This is the lower arm of a toy robot, between elbow and claw; 400,000 a year, both sides alike. Datum: the elbow's axis, arm hanging, in mm.

The upper arm ends in a knuckle 8.64 wide and 4.5 in radius. From the axis upward the arm itself is 8.8 wide, and your part must clear that too. At its back is a step, from 3.75 radius outward and 0.8 below the axis, to stop the arm when straight. The elbow bends 90 degrees forward. The upper arm's front face is then in the way, 3.5 ahead of the axis, with a rib to 3.9 between 4 and 5 above it. The pin is 16.4 long, 5.46 at its ends with crush ribs to 5.7, and must sit fast in your part.

The claw turns endlessly against the lower end, 22.5 down. Its stem is 5.0 across and 8 long, with a 3.8 groove from 4.5 to 6.2 above that end. A forked keeper, 7.2 x 7.6 x 1.5, enters the groove from behind. A rubber ring, 5 x 1, gives the friction. A child may pull the claw with 70 N.

The pull decides how the claw is held. A pocket 7.8 mm wide, open at the back, lets the keeper slide into the stem's groove and rest on the pocket's floor, which is 4.6 mm thick. The 70 N press the keeper onto that floor, and cement only stops it from sliding out.

Below, the stem turns in a 5.2 mm bore. A 6.6 mm seat at the mouth leaves 0.8 mm for the 1 mm ring, so it is squeezed by a fifth.

At the elbow two round cheeks, 9.2 mm across and 16.4 over both, stand 8.9 apart round the knuckle. Their 5.4 mm holes grip the pin's ends. They join the arm's body through walls only 1.25 mm thick, the weak spot under the pull, which is to be tested.

A heel at the back meets the knuckle's step when the arm is straight. The top of the front slopes away, which lets the elbow bend past 90 degrees. ABS, injection moulded and parted along the sides, with slides for fork and bores. The gate is on the lower end, which the claw hides.

The part in build123d (millimetres):

```python
"""Forearm. About the elbow."""

import math
from build123d import *

DRAFT = 0.7
RUN = 0.2  # running play of moulded journals, on the diameter
ELBOW_PIN_D = 5.4
ELBOW_W = 16.4
LEAD_IN = 0.3
WRIST_SEAT_D = 6.6
WRIST_SEAT = 1.4
KNUCKLE_R, KNUCKLE_W, CHEEK_R, HEEL_Z = 4.5, 8.8, 4.6, -0.8
RELIEF_R = 3.75  # where the forearm's heel passes the knuckle
FOREARM_L, FOREARM_W, FOREARM_ROUND = 22.5, 11.4, 0.6
FOREARM_FRONT = ((-3.3, -4), (-5.9, -7.8), (-6.3, -15), (-5.9, -FOREARM_L))
FOREARM_BACK = 6
FOREARM_POCKET = (7.8, -7.5, -17.9)
STEM_D = 5


def slope(angle):
    return math.tan(math.radians(angle))


def across(x):
    """The plane across the body at x; its sketch axes are y and z."""
    return Plane.YZ.offset(x)


def whole(half):
    """A symmetric outline from its right half."""
    return [*half, *((-y, z) for y, z in reversed(half))]


def outline(plane, points, radius=0.0):
    with BuildSketch(plane) as shape:
        turn = sum(a[0] * b[1] - a[1] * b[0] for a, b in zip(points, [*points[1:], points[0]]))
        Polygon(*(points if turn > 0 else points[::-1]), align=None)
        if radius:
            fillet(shape.vertices(), radius)
    return shape.sketch


def panel(plane, u0, u1, v0, v1, radius=0.0):
    return outline(plane, [(u0, v0), (u1, v0), (u1, v1), (u0, v1)], radius)


def drafted(sketch, reach, angle=DRAFT, behind=0.0):
    """The sketch drawn out along the vector reach, narrowing by angle (widening if negative), and carried on behind its plane."""
    way, solids = Vector(reach).normalized(), []
    for face in sketch.faces():
        solid = Solid.extrude(face.moved(Location(way * -behind)), Vector(reach) + way * behind)
        sides = [f for f in solid.faces() if abs(f.normal_at().dot(way)) < 0.5]
        solids.append(solid.draft(sides, Plane(face.center(), z_dir=way), angle) if angle else solid)
    return solids


def rod(start, end, d, angle=0.0):
    """A round post or hole, d across at its start and narrowing by angle."""
    line = Vector(end) - Vector(start)
    plane = Plane(start, z_dir=line)
    return Solid.make_cone(d / 2, d / 2 - line.length * slope(angle), line.length, plane) if angle else Solid.make_cylinder(d / 2, line.length, plane)


def turned(points, axis=Axis.Z):
    """A solid of revolution from its section: (r, z) about z, or (r, y) about y."""
    with BuildPart() as body:
        revolve(outline(Plane.XZ if axis == Axis.Z else Plane.XY, points), axis)
    return body.part


def pivot_hole(d, length, lead=LEAD_IN):
    """A hole along z through a fork, tongue or knuckle, with a lead-in at each end."""
    r, h = d / 2, length / 2
    half = [(r, h - lead), (r + lead / 2, h), (r + lead / 2, h + 1), (0, h + 1)]
    return turned([*half, *((x, -z) for x, z in reversed(half))])


ALONG_Y = Rot(90, 0, 0)


def wrist_bore():
    """With the seat of the friction ring at its mouth"""
    r, seat, step, top = (STEM_D + RUN) / 2, WRIST_SEAT_D / 2, WRIST_SEAT - FOREARM_L, FOREARM_POCKET[2] + 0.5
    mouth = [(seat + LEAD_IN / 2, -60), (seat + LEAD_IN / 2, -FOREARM_L - 0.1), (seat, LEAD_IN - 0.1 - FOREARM_L)]
    return turned([(0, -60), *mouth, (seat, step), (r, step), (r, top), (0, top)])


def forearm_pocket():
    width, top, bottom = FOREARM_POCKET
    return drafted(panel(across(0), -width / 2, width / 2, bottom, top, 0.4), (-4, 0, 0), DRAFT, 30)


w, gap = FOREARM_W / 2, KNUCKLE_W / 2 + 0.05
with BuildPart() as groove:
    with BuildSketch(across(-8)):
        with Locations((0, -FOREARM_L)):
            SlotOverall(21, 6.6, rotation=90)
            SlotOverall(19, 4.6, rotation=90, mode=Mode.SUBTRACT)
    extrude(amount=8 + FOREARM_FRONT[-1][0] + 0.3)
with BuildPart() as forearm:
    with BuildSketch(Plane.XZ):
        with BuildLine():
            ThreePointArc(*FOREARM_FRONT[1:])
            Polyline(FOREARM_FRONT[-1], (0, -FOREARM_L - 0.1), (FOREARM_BACK, -FOREARM_L), (FOREARM_BACK, HEEL_Z - 0.02), (0, HEEL_Z - 0.02), *FOREARM_FRONT[:2])
        make_face()
    extrude(amount=w + 1, both=True)
    with BuildPart(mode=Mode.INTERSECT):
        extrude(outline(Plane.XY, [(x, y) for y, x in whole([(w - 0.15, -7), (w, 0), (w - 0.15, 7)])]), 30, both=True)
    sides = [e for e in forearm.edges() if abs(e.center().Y) > w - 0.5 and abs(e.center().X) > 5.5 and e.length > 8]
    fillet(sides, FOREARM_ROUND)
    end = panel(Plane.XY.offset(-FOREARM_L - 0.1), FOREARM_FRONT[-1][0] + FOREARM_ROUND, FOREARM_BACK - FOREARM_ROUND, FOREARM_ROUND - w, w - FOREARM_ROUND, 0.2)
    add(drafted(end, (0, 0, FOREARM_L), -40, 0.1), mode=Mode.INTERSECT)
    with BuildPart() as cheeks:
        add(rod((0, -ELBOW_W / 2, 0), (0, ELBOW_W / 2, 0), 2 * CHEEK_R))
        fillet(cheeks.edges().filter_by(GeomType.CIRCLE), 1.2)
    with BuildSketch(Plane.XZ):
        Circle(KNUCKLE_R + 0.15)
        add(panel(Plane.XY, RELIEF_R + 0.15, 6, -6, HEEL_Z - 0.02), mode=Mode.SUBTRACT)
    extrude(amount=gap, both=True, mode=Mode.SUBTRACT)
    add(groove.part, mode=Mode.SUBTRACT)
    add([*forearm_pocket(), wrist_bore(), ALONG_Y * pivot_hole(ELBOW_PIN_D, ELBOW_W)], mode=Mode.SUBTRACT)

result = forearm.part
```
